- A sliding block that holds the idler of a printer's cross belt and is drawn outward to tighten it.
- Datum: the idler's axis, which is horizontal; x outward along the belt.
- Idler: flanges 18 mm in diameter, race 9 mm long, on a plain pin 5 x 14 mm that must not creep out.
- It slides in a pocket 22.6 mm high and 14.4 mm wide. From x = 12 to 14 mm the pocket narrows to 13 mm, and it ends at x = 20 mm. The belt enters from the open inner end.
- Two M3 screws come in through the pocket's end wall, 6 mm above and below the axis. They turn in place and pull. Their lock nuts are 5.5 mm across flats and 4 mm high.
- Adjustment: 2.5 mm outward.
- Belt pull: 60 N, steady, in warm air over a heated bed.
- Made 20 times a year.

The pocket fixes the outline: 22 mm high, 14 mm wide at the nose and 12.6 mm at the tail, which leaves 0.2 to 0.3 mm a side to slide. The tail ends at x = 17.5 mm, so 2.5 mm of adjustment remains.

The slot is 9.4 mm wide for the 9 mm race and leaves two arms of 2.3 mm. The pin is pressed into holes reamed 0.03 mm under its size, so it needs no head or clip. It bears on 5 x 4.6 = 23 mm², which at 60 N is 2.6 MPa.

The nuts drop into slots from above and below, and the slots' sides keep them from turning. Behind each nut 2.6 mm of material takes its 30 N.

The load never lets up and the air is warm, so the part is ASA, printed solid. It lies with the arms along the layers, because thin arms pulled across their layers would split.

CAD program (FreeCAD, mm):

```python
"""X tensioner. Here the idler's axis runs along y, through x = -0.5 and z = 0; the block's middle is at y = -16.5."""

import FreeCAD as App
import Part
from FreeCAD import Vector

M3 = 3.4
PIN_PRESS = 0.03
IDLER_D = 18
IDLER_W = 9
IDLER_BORE = 5
IDLER_PLAY = 0.4
SCREW_Y = -50
X_Y = -66.5
END_ROD_Y = X_Y - SCREW_Y
X_IDLER_X = -0.5
TENSIONER_W = 14
TENSIONER_H = 22
TENSIONER_SCREWS = 6
TENSIONER_NUT = 14.4
TENSIONER_X, TENSIONER_WAIST, TENSIONER_TAIL_W = (-6.5, 17), (9, 11), 12.6      # its tail is narrower, as the pocket is
X, Y, Z = Vector(1, 0, 0), Vector(0, 1, 0), Vector(0, 0, 1)
AXES = {"x": (Y, Z, X), "y": (X, Z, Y), "z": (X, Y, Z)}


def about(middle, size):
    return middle - size / 2, middle + size / 2


def mirrored(half):
    """A whole outline from its half at positive u."""
    return [*half, *((-u, v) for u, v in reversed(half))]


def octagon(u, v, corner):
    (a, b), (c, d) = u, v
    return [(a + corner, c), (b - corner, c), (b, c + corner), (b, d - corner), (b - corner, d), (a + corner, d), (a, d - corner), (a, c + corner)]


def prism(axis, outline, span):
    """Extrudes an outline over a span of the axis; the outline's u and v are the other two axes in their order."""
    u_dir, v_dir, way = AXES[axis]
    points = [u_dir * u + v_dir * v + way * min(span) for u, v in outline]
    face = Part.Face(Part.makePolygon(points + points[:1]))
    return face.extrude(way * (max(span) - min(span)))


def block(x, y, z):
    return Part.makeBox(x[1] - x[0], y[1] - y[0], max(z) - min(z), Vector(x[0], y[0], min(z)))


def holes(axis, points, d, span):
    u_dir, v_dir, way = AXES[axis]
    return [Part.makeCylinder(d / 2, max(span) - min(span), u_dir * u + v_dir * v + way * min(span), way) for u, v in points]


def lead_in(point, way, d, size=0.5):
    """The chamfer at the mouth of a bore; way points out of it."""
    return Part.makeCone(d / 2 + size, d / 2 - size, 2 * size, point, way * -1)


def fork_slot(width, floor, mouth, flare=0.6):
    """The outline of a slot along v, with a lead-in at its mouth."""
    return mirrored([(width / 2, floor), (width / 2, mouth - 2 * flare), (width / 2 + flare, mouth)])


TENSIONER_HOLES = [(END_ROD_Y, z) for z in (-TENSIONER_SCREWS, TENSIONER_SCREWS)]


def tensioner_outline(start, end, play=0, travel=0):
    nose, tail = TENSIONER_W / 2 + play, TENSIONER_TAIL_W / 2 + play
    half = [(start, nose), (TENSIONER_WAIST[0] + travel, nose), (TENSIONER_WAIST[1] + travel, tail), (end, tail)]
    return [(x, END_ROD_Y + y) for x, y in (*half, *((x, -y) for x, y in reversed(half)))]


nose, tail = TENSIONER_X
fork = prism("y", octagon(TENSIONER_X, about(0, TENSIONER_H), 1.5), about(END_ROD_Y, TENSIONER_W))
fork = fork.common(prism("z", tensioner_outline(nose, tail), about(0, TENSIONER_H)))
fork = fork.cut(prism("z", [(X_IDLER_X - v, END_ROD_Y + u) for u, v in fork_slot(IDLER_W + IDLER_PLAY, -IDLER_D / 2 - 0.8, X_IDLER_X - nose)], about(0, TENSIONER_H)))
for hole in holes("y", [(X_IDLER_X, 0)], IDLER_BORE - PIN_PRESS, about(END_ROD_Y, TENSIONER_W)):
    fork = fork.cut(hole)
fork = fork.cut(lead_in(Vector(X_IDLER_X, END_ROD_Y - TENSIONER_W / 2, 0), Y * -1, IDLER_BORE - PIN_PRESS, 0.3))
for hole in holes("x", TENSIONER_HOLES, M3, (0, tail)):
    fork = fork.cut(hole)
for s in (-1, 1):
    fork = fork.cut(block((TENSIONER_NUT - 4.2, TENSIONER_NUT), about(END_ROD_Y, 5.7), (s * (TENSIONER_SCREWS - 3.3), s * TENSIONER_H / 2)))

result = fork.removeSplitter()
Part.show(result)
```
